- Turns a steel rope back on itself and so stretches two springs in a closed, narrow case.
- Datum: the pulley's axis, at mid-width.
- Rope: 1.6 mm over its nylon jacket. Its centre must not bend tighter than a 15 mm radius. It leaves on two nearly parallel runs.
- Bearing: one 696, 15 mm outside and 5 mm wide, central. The pulley must stay on it.
- Frame cheeks stand 3.5 mm to each side of mid-width.
- The nearest other part is about 18 mm from the axis.
- Load: up to 458 N from both runs together, a million times, at slow part turns.
- No grease; 5 to 40 °C.
- 1,600 a year are needed.

At 458 N the bearing presses on its seat with 458 / (15 × 5) = 6 MPa, which acetal can carry. It is lighter than metal and kind to the rope's nylon jacket. Groove and seat are turned in one chucking, so they run true to each other.

The groove's floor is at 14.2 mm radius, which puts the rope's centre at the 15 mm that it needs. The groove is 1.85 mm wide, so the 1.6 mm rope lies free but can't wander. The flanges rise to 16.6 mm, past the rope's outer side at 15.8 mm, and stay more than 1 mm clear of the nearest part.

The bore is 14.93 mm, a press fit of 0.07 mm, more than metal would need because acetal gives. If the fit ever loosens, the cheeks keep the pulley in place: at 6.4 mm wide it has only 0.3 mm to each side.

The model, in build123d:

```python
"""Reversing pulley."""

from build123d import *

LEAD_IN = 0.3
ROPE_D = 1.6
GROOVE_W = 1.85
GROOVE_LIP = 1.6
SHEAVE_R = 15  # to the rope's centre, which must not bend tighter
BEARING_W = 5
REVERSER_BEARING_D = 15
REVERSER_BORE = REVERSER_BEARING_D - 0.07
SHIM_T = 1
GROOVE_R = SHEAVE_R - ROPE_D / 2
REVERSER_D = 2 * (SHEAVE_R + GROOVE_LIP)
REVERSER_W = BEARING_W + 2 * SHIM_T - 0.6  # the cheeks keep it on its bearing

with BuildPart() as wheel:
    Cylinder(REVERSER_D / 2, REVERSER_W)
    chamfer(wheel.edges().filter_by(GeomType.CIRCLE), LEAD_IN)
    Cylinder(REVERSER_D / 2, GROOVE_W, mode=Mode.SUBTRACT)
    Cylinder(GROOVE_R, GROOVE_W)
    Hole(REVERSER_BORE / 2)

result = wheel.part
```
